Five hand knobs hold down the hatch of a survey boat that works in salt water. Design the bush that each knob's M8 stud passes through; 1,000 a year.

Measure from the hatch's top face. The hatch is 6 mm plastic with a 22 mm hole. When the knob is tight, the bush must come down on a metal seat 9.7 mm below that face, a ring of 13.5 mm inside and 16.4 mm outside diameter, and so stop the hatch at the right height. Round the seat, on a shoulder 1.1 mm lower, lies an O-ring of 16 x 1.5 mm that the bush must squeeze.

The stud carries a 12 mm clip, whose top lies 11.1 mm below the hatch's face when tight. It must be free to rise 10 mm and then keep the knob on the hatch. A nylon washer, 16 x 1.6 mm, seals under the knob's 20 mm hub. A hard hand gives 4 N m, about 2.5 kN.

Nearly all the clamping force runs through this piece into the seat, so the plastic hatch never limits the squeeze. The seat's ring has 68 mm², which gives 37 MPa at 2.5 kN, easy for stainless. I turn it from 316 for the salt water and polish it, since hands and eyes meet it.

A flange 29 mm across and 3 mm thick lies on the hatch, with its rim rounded to 2 mm, and gives the adhesive a face. The spigot is 21.8 mm in diameter, an easy fit in the hole, and 9.7 mm long to land on the seat. Its flat end closes the O-ring's 1.5 mm to 1.1 mm, or 27%.

The stud has a 9 mm bore. Below it the spigot is opened to 13.5 mm for the clip, which rises 10.6 mm before it meets a web 2.3 mm thick. On top, a pocket 17 mm wide and 1.2 mm deep centres the washer and leaves it 0.4 mm proud for the knob to press on.

CAD program (build123d, mm):

```python
"""Knob collar. Its spigot lands on the metal seat, and so sets the hatch's height and limits the squeeze of the O-ring that keeps the thread dry."""

from build123d import *

HATCH_WALL = 6
HATCH_H = 22
GASKET_GAP = 7.2
LEDGE_Z = HATCH_H - HATCH_WALL - GASKET_GAP
COLLAR_D, COLLAR_T, COLLAR_R, COLLAR_BORE, COLLAR_LAND = 29, 3, 2, 9, 3.5
SEAL_POCKET = 17
SEAL_SEAT = 1.2
SPIGOT_D = 21.8
CLIP_ROOM = 13.5
LEAD_IN = 0.5
INSERT_HEAD_T = 2.4
INSERT_LAND_H = 1.1
INSERT_TOP = INSERT_HEAD_T + INSERT_LAND_H
SPIGOT_L = HATCH_H - LEDGE_Z - INSERT_TOP
STANDING, HANGING = (Align.CENTER, Align.CENTER, Align.MIN), (Align.CENTER, Align.CENTER, Align.MAX)

with BuildPart() as collar:
    Cylinder(COLLAR_D / 2, COLLAR_T, align=STANDING)
    fillet(collar.edges().sort_by(Axis.Z)[-1], COLLAR_R)
    Cylinder(SPIGOT_D / 2, SPIGOT_L, align=HANGING)
    chamfer(collar.edges().sort_by(Axis.Z)[0], LEAD_IN)
    with Locations((0, 0, COLLAR_T)):
        CounterBoreHole(COLLAR_BORE / 2, SEAL_POCKET / 2, SEAL_SEAT)
    with Locations((0, 0, COLLAR_T - COLLAR_LAND)):
        Cylinder(CLIP_ROOM / 2, HATCH_H, align=HANGING, mode=Mode.SUBTRACT)

result = collar.part
```
